Left half of a tilting camera housing in a drone's nose. Origin on the pitch axis, at the housing's middle; x left, y aft, z up, in mm.

- The right half meets it at x 0 and is glued to it. Two ribs of the right half reach in to x 1.2, at y −4.5, just inside the top and bottom walls, and line the halves up.
- Lens: barrel 8.4 diameter along −y, shoulder at y −10.2, 147° view. Sensor block 10 x 10, y 1.8 to 4.7.
- Tilt motor: turning face 10.5 diameter, x 6.3 to 8.5, with M1.6 threads at z ±3. Its fixed half reaches x 10.8.
- A ribbon up to 6 wide leaves aft, 20° below level.
- Nose opening: |x| 10.2, top z 7.6. The nose is a 19.6 radius about y 8.6, and leans in by 1° above z −5.7; the body's underside is z −8.2. A bevel 2.2 wide and 2.5 high joins the two. Level, the camera should continue all three.
- Motion: level to 75° down; 3 mN m at most.
- Outdoors, 0 to 40 °C; 20,000 a year.

With almost no load, looks and clearance decide. I mould this half in ABS and paint it like the nose.

The housing splits on the lens axis. The lens opening and the ribbon's slot then lie half in each piece, and neither needs a slide. The opening flares from 8.5 to 10.4 mm for the wide view.

In front, the outside follows the nose's curve. Behind, it is round about the pitch axis with an 8.2 mm radius, so it turns without reaching further back. The top is flat at z 7.1 and the side ends at x 9.7; each leaves 0.5 mm to the opening.

Walls are 1.1 mm. The motor sits in a well 11.1 mm wide at its floor, 0.3 mm clear all round. The well's floor is 1.1 mm thick with two 1.8 mm holes, so screws from inside fix the motor's turning face before the halves are closed.

The well's side wall is only 0.6 mm thick, enough for this load, so the well is 12.3 mm wide outside at its floor. A 1 mm wall would leave a slot only 0.4 to 0.5 mm wide and 3.4 mm deep to the round back wall, and a steel blade that thin soon breaks. With 0.6 mm, the blade is at least 0.8 mm thick along the back wall. The well also runs into the flat top wall, and on both sides of that place the steel would thin to nothing. I fill these two corners with plastic out to y ±3.6, where the gap has grown to over 0.8 mm. The plastic there is about 2 mm thick, so look for sink marks in the top of the first mouldings.

CAD program (CadQuery, mm):

```python
"""Camera left."""

import math
import cadquery as cq

DRAFT = 1
RIB_DRAFT = 0.6
SPINE_LENGTH, SPINE_R = 200, 19.6
SPINE_SPAN = SPINE_LENGTH - 2 * SPINE_R
BELLY_Z = 7
RIM_Z = 9.5
CHAMFER = 2.2
DECK_Z = 24.7
CAMERA_Y = -89
CAMERA_Z = 15.2
CAMERA_X = 9.7
CAMERA_TOP = 7.1
CAMERA_WALL = 1.1
CAMERA_R = CAMERA_Z - BELLY_Z
LENS_D = 8.4
BEZEL_D = 10.4
LENS_Y = -10.2
FLEX_ANGLE = -20
GIMBAL_D, GIMBAL_X = 10.5, (6.3, 8.5, 10.8)  # rotor face, air gap, stator face
GIMBAL_HOLES, GIMBAL_CLEAR = [(0, 3), (0, -3)], 1.8


def lean(height, draft=DRAFT):
    return height * math.tan(math.radians(draft))


def turned(profile):
    """A body of revolution about z from its (r, z) profile."""
    return cq.Workplane("XZ").polyline(profile).close().revolve(360, (0, 0, 0), (0, 1, 0))


def side_x(z):
    """Half the width of the drone's body at that height, counted from 15.2 below the pitch axis."""
    return SPINE_R - lean(z - RIM_Z)


def camera_body(inset=0.0):
    """The left half of the housing's outer body, or what lies inset inside it: the nose's own contour in front, round about the axis behind."""
    radius, top = CAMERA_R - inset, CAMERA_TOP - inset
    return (
        cq.Workplane("YZ")
        .moveTo(-16, -radius)
        .lineTo(0, -radius)
        .threePointArc((radius, 0), (math.sqrt(radius**2 - top**2), top))
        .lineTo(-16, top)
        .close()
        .extrude(CAMERA_X - inset, taper=RIB_DRAFT)
        .intersect(nose_contour(inset))
    )


def nose_contour(inset):
    """The round front end of the drone's body."""
    edge = inset * math.tan(math.radians(22.5))
    under = 2 * CHAMFER / (RIM_Z - BELLY_Z)
    return turned([
        (0, BELLY_Z + inset - 2),
        (SPINE_R - CHAMFER - edge - under, BELLY_Z + inset - 2),
        (SPINE_R - inset, RIM_Z + edge),
        (side_x(DECK_Z) - inset, DECK_Z),
        (0, DECK_Z),
    ]).translate((0, -SPINE_SPAN / 2 - CAMERA_Y, -CAMERA_Z))


def camera_openings():
    """Lens bezel and the slot of the flexible circuit, both on the seam."""
    front = -SPINE_LENGTH / 2 - CAMERA_Y
    lens = turned([
        (0, 6),
        (LENS_D / 2 + 0.05, 6),
        (LENS_D / 2 + 0.05, -LENS_Y - 0.2),
        (BEZEL_D / 2, -front - 0.3),
        (BEZEL_D / 2, -front + 1),
        (0, -front + 1),
    ]).rotate((0, 0, 0), (1, 0, 0), 90)
    slot = (
        cq.Workplane("XY")
        .box(6.4, 3, 1.2)
        .translate((0, CAMERA_R - 0.5, 0))
        .rotate((0, 0, 0), (1, 0, 0), FLEX_ANGLE)
    )
    return lens, slot


def round_x(diameter, xs, draft=DRAFT):
    """A boss or hole along the x axis, which widens toward +x by its draft."""
    length = xs[1] - xs[0]
    return cq.Workplane(obj=cq.Solid.makeCone(
        diameter / 2,
        diameter / 2 + lean(length, draft),
        length,
        cq.Vector(xs[0], 0, 0),
        cq.Vector(1, 0, 0),
    ))


lens, slot = camera_openings()
half = camera_body().cut(camera_body(CAMERA_WALL)).cut(lens).cut(slot)

# well of the gimbal motor; its thin side leaves room for 0.8 of steel behind it
half = half.union(round_x(GIMBAL_D + 0.6 + 1.2, (GIMBAL_X[0] - CAMERA_WALL, CAMERA_X - 0.5)))

# fills the corners between the well and the top wall
filler = (
    cq.Workplane("ZY", origin=(CAMERA_X - 0.5, 0, 0))
    .center((CAMERA_TOP - 0.5) / 2, 0)
    .rect(CAMERA_TOP - 0.5, 7.2)
    .extrude(CAMERA_X - 0.5 - (GIMBAL_X[0] - CAMERA_WALL), taper=RIB_DRAFT)
)
half = half.union(filler)

half = half.cut(round_x(GIMBAL_D + 0.6, (GIMBAL_X[0], CAMERA_X)))
half = half.cut(cq.Workplane("YZ").pushPoints(GIMBAL_HOLES).circle(GIMBAL_CLEAR / 2).extrude(CAMERA_X))

result = half
```
